A collet indexer clamps with 17 balls, 8 mm across, set round its spindle axis. A hand lever slides a ring along that axis, and the ring forces the balls inward. Design the ring. Axial positions are from the ball centres; front is toward the nose.

- Shut, the balls touch a 52 mm circle. Open, they move out 1.5 mm.
- They push outward with 2.3 kN in total, which builds over about the last 0.5 mm.
- It stays shut with no hand on the lever.
- Two opposed rollers, 10 mm across, drive it with up to 850 N together. Their inner faces are 30.8 mm from the axis. Their centres travel from 2.3 mm in front (shut) to 11.2 mm (open).
- A 51.96 mm hub, starting 4 mm in front, guides it.
- End stops: a 60 mm knob 10 mm behind and a flange 21.8 mm in front.
- The lever's arms are 73 mm apart.
- Greased at assembly; some coolant. 500 a year.

The rollers travel 8.9 mm, and 0.3 mm of play in their groove leaves 8.6 mm of stroke. In that, the balls must come in 1.5 mm under a rising load.

A 7° ramp alone would need 1.5 / tan 7° = 12 mm. A 40° cone alone would need 2.3 kN × tan 40°, nearly 2 kN, and the rollers give 850 N. So a 40° entry brings the balls in, and a 7° ramp 4.7 mm long does the last 0.58 mm. There the push is 2.3 kN × tan 7° = 0.28 kN before friction.

Beyond the ramp the bore is a plain 52 mm. Shut, the balls sit 1.3 mm onto it and cannot push the sleeve back. The same bore slides on the hub with 0.04 mm play.

The 61 mm groove floor clears the rollers by 0.3 mm and leaves 4.5 mm of wall over the balls. A length of 23 mm ends 0.1 mm short of each stop.

Balls touch it on small spots and rollers on short lines, so it is turned from 100Cr6, hardened and ground.

CAD program (CadQuery, mm):

```python
"""Closer sleeve, from its rear face at z = 0, with +z toward the nose.

Shut, the ball centres are at z = 9.9. PIVOT_Z, TUBE_Z, CAM_Z, SLEEVE_Z and BALL_Z
are measured from the indexer's rear face instead.
"""

import cadquery as cq
from math import cos, radians, sin, tan


def polar(r, angle):
    return r * cos(radians(angle)), r * sin(radians(angle))


def slope(angle):
    return tan(radians(angle))


PIVOT_Y = 30
PIVOT_Z = 29
TILT = 7
ROLLER_D = 10
TUBE_Z = 3
KNOB_H = 10
CAM_Z, END_PLAY = TUBE_Z + KNOB_H, 0.1
SLEEVE_Z, SLEEVE_D, SLEEVE_H, GROOVE_D, GROOVE_R, GROOVE_PLAY = CAM_Z + END_PLAY, 70, 23, 61, 0.5, 0.3
GROOVE_FROM = PIVOT_Z - polar(PIVOT_Y, TILT)[1] - ROLLER_D / 2 - SLEEVE_Z
GROOVE_TO = GROOVE_FROM + ROLLER_D + GROOVE_PLAY
BALL_D = 8
BALL_R = 22
BALL_Z = 23
SLEEVE_BORE, RAMP_ANGLE, RAMP_L, OVERRUN = 2 * BALL_R + BALL_D, 7, 4.7, 1.3
RAMP_TOP, RAMP_D = BALL_Z - OVERRUN - SLEEVE_Z, SLEEVE_BORE + 2 * RAMP_L * slope(RAMP_ANGLE)
SLEEVE_MOUTH, ENTRY_ANGLE, ENTRY_R = 56.5, 40, 0.5  # on this steep cone the collet opens wide, and its spring holds the lever up


def chamfered(d, length, edge):
    """Outline of a cylinder with both edges broken; a negative edge gives a bore."""
    return [(d - 2 * edge, 0), (d, abs(edge)), (d, length - abs(edge)), (d - 2 * edge, length)]


SLEEVE_OUTSIDE = chamfered(SLEEVE_D, SLEEVE_H, 1)
SLEEVE_INSIDE = [(SLEEVE_MOUTH, 0), (SLEEVE_MOUTH, RAMP_TOP - RAMP_L - (SLEEVE_MOUTH - RAMP_D) / 2 / slope(ENTRY_ANGLE)),
                 (RAMP_D, RAMP_TOP - RAMP_L), (SLEEVE_BORE, RAMP_TOP), (SLEEVE_BORE, SLEEVE_H - 0.6), (SLEEVE_BORE + 1.2, SLEEVE_H)]

groove = (
    cq.Workplane("XY", origin=(0, 0, GROOVE_FROM))
    .circle(SLEEVE_D / 2 + 1)
    .circle(GROOVE_D / 2)
    .extrude(GROOVE_TO - GROOVE_FROM)
)

sleeve = (
    cq.Workplane("XZ")
    .polyline([(d / 2, z) for d, z in SLEEVE_OUTSIDE + SLEEVE_INSIDE[::-1]])
    .close()
    .revolve(360, (0, 0, 0), (0, 1, 0))
    .edges("%CIRCLE")
    .filter(lambda e: abs(e.radius() - RAMP_D / 2) < 0.01)
    .fillet(ENTRY_R)
    .cut(groove)
    .edges("%CIRCLE")
    .filter(lambda e: abs(e.radius() - GROOVE_D / 2) < 0.01)
    .fillet(GROOVE_R)
)

result = sleeve
```
